- Covers a cable window in the underside of a sensor beam, 2.2 m above the ground on an outdoor vehicle.
- Datum: the window's centre, x along the beam. The window is 140 x 130 mm; the beam is 205 mm wide.
- Four M5 threads at x = ±100, y = ±60, with 5 mm spacers on them.
- Foam round the window, 174 x 164 mm outside and 8 mm thick, is squeezed down to the spacers' height.
- Other covers start at x = ±220 and must come off without removing this one.
- A technician holds it overhead with one hand while screwing it on.
- 30 a year.

It is held overhead with one hand, so I want it light: aluminium, 5052-H32, laser-cut and painted. At 8 mm it weighs 2.7 kg, and is stiff enough to press the foam evenly between screws 200 mm apart with no ribs or folds.

It is a plain disc, 400 mm across. It covers foam and screws, and stops 20 mm short of the neighbouring covers. It also stands out about 97 mm on both sides of the beam.

The four holes are countersunk for M5, so no heads stand out below. A countersink takes just under 3 mm of the thickness, which leaves about 5 mm under the head. The spacers stop the plate at 5 mm, so the foam is squeezed by 37% however hard the screws are turned.

The model, in FreeCAD:

```python
"""Canopy, drawn upside down about the window's centre: z = 0 is the face that lies on the spacers, and the countersunk face at the top looks down once it is fitted."""

import FreeCAD as App
import Part
from FreeCAD import Vector

CLEAR = {3: 3.4, 4: 4.5, 5: 5.5, 6: 6.6, 8: 9, 10: 11, 12: 13.5, 16: 17.5, 20: 22, 24: 26}  # ISO 273 clearance holes
CANOPY_D = 400
CANOPY_T = 8
CANOPY_SCREWS = (200, 120)
SUNK_HEAD = 2.24  # ISO 10642: the head's diameter over the thread's


def corners(size, at=(0, 0)):
    return [(at[0] + i * size[0] / 2, at[1] + j * size[1] / 2) for i in (-1, 1) for j in (-1, 1)]


def sunk_holes(shape, points, thread, z, depth):
    down = Vector(0, 0, -1)
    head = SUNK_HEAD * thread / 2
    for x, y in points:
        top = Vector(x, y, z)
        shape = shape.cut(Part.makeCylinder(CLEAR[thread] / 2, depth, top, down))
        shape = shape.cut(Part.makeCone(head, 0, head, top, down))  # 90 degrees
    return shape


canopy = Part.makeCylinder(CANOPY_D / 2, CANOPY_T)
canopy = sunk_holes(canopy, corners(CANOPY_SCREWS), 5, CANOPY_T, CANOPY_T)

result = canopy
Part.show(result)
```
